A folding drone arm turns on this pin, by hand, several times a day.
- The fork has two cheeks, each 6.9 mm thick, with outer faces 62 mm apart and 10 mm reamed holes.
- Between them the arm turns on two PTFE-lined bushes of 10.04 mm bore. Each is 12 mm long, and their middles are 34 mm apart.
- In flight the arm puts a couple of 260 N m on the pin, square to its axis.
- The pin must not work loose under rotor vibration, nor squeeze the fork onto the arm. A workshop must be able to take it out with hand tools.
- Rain, fertiliser and washing.

We need 120,000 a year.

Bending decides the material. The couple loads each cheek with 260 / 0.055 = 4.7 kN, about 10.5 mm from the middle of the nearest bush. That makes 50 N m; a 9.96 mm shank has 97 mm³ of section modulus, so the stress is about 515 MPa. Soft stainless would yield. 23MnB4 is a bolt steel that can be quenched and tempered well above that, and the pin depends on it being done. Plain zinc plating would soon be eaten by the fertiliser, so the pin needs zinc-nickel, about 8 µm thick and counted in the shank's 9.96 mm, which lasts several times as long.

At 120,000 a year a shoulder bolt is headed cold, with hardly any waste. The shank measures 9.96 mm, a sliding fit in fork and bushes. It is 61 mm long, 1 mm less than the fork's width, so a washer and M8 lock nut bear on the cheek and not on the shoulder. A lock nut holds without being pulled tight, so the fork isn't squeezed. The 14 mm thread passes right through washer and nut. The head is 17 mm across with a 6 mm hex socket.

The part in FreeCAD (millimetres):

```python
"""Hinge pin."""

import FreeCAD as App
import Part
from FreeCAD import Vector
import math

PIN_D = 10
FORK_OUT = 31

head, high, socket = 17, 5, 6
d, grip = PIN_D - 0.04, 2 * FORK_OUT - 1
thread, length = 8, 14


def polar(r, angle, z=0):
    return Vector(r * math.cos(math.radians(angle)), r * math.sin(math.radians(angle)), z)


def profile(points):
    """A sketch (r, z) to revolve about z."""
    corners = [Vector(r, 0, z) for r, z in points]
    return Part.Face(Part.makePolygon(corners + corners[:1]))


def hex_socket(across, top, depth):
    corners = [polar(across / math.sqrt(3), 60 * k, top - depth) for k in range(6)]
    return Part.Face(Part.makePolygon(corners + corners[:1])).extrude(Vector(0, 0, depth))


tip = -grip - length
bolt_profile = profile([
    (0, high),
    (head / 2 - 0.8, high),
    (head / 2, high - 0.8),
    (head / 2, 0),
    (d / 2, 0),
    (d / 2, 0.4 - grip),
    (d / 2 - 0.4, -grip),
    (thread / 2, -grip),
    (thread / 2, tip),
    (0, tip),
])

pin = bolt_profile.revolve(Vector(0, 0, 0), Vector(0, 0, 1), 360)
result = pin.cut(hex_socket(socket, high, high - 1))
Part.show(result)
```
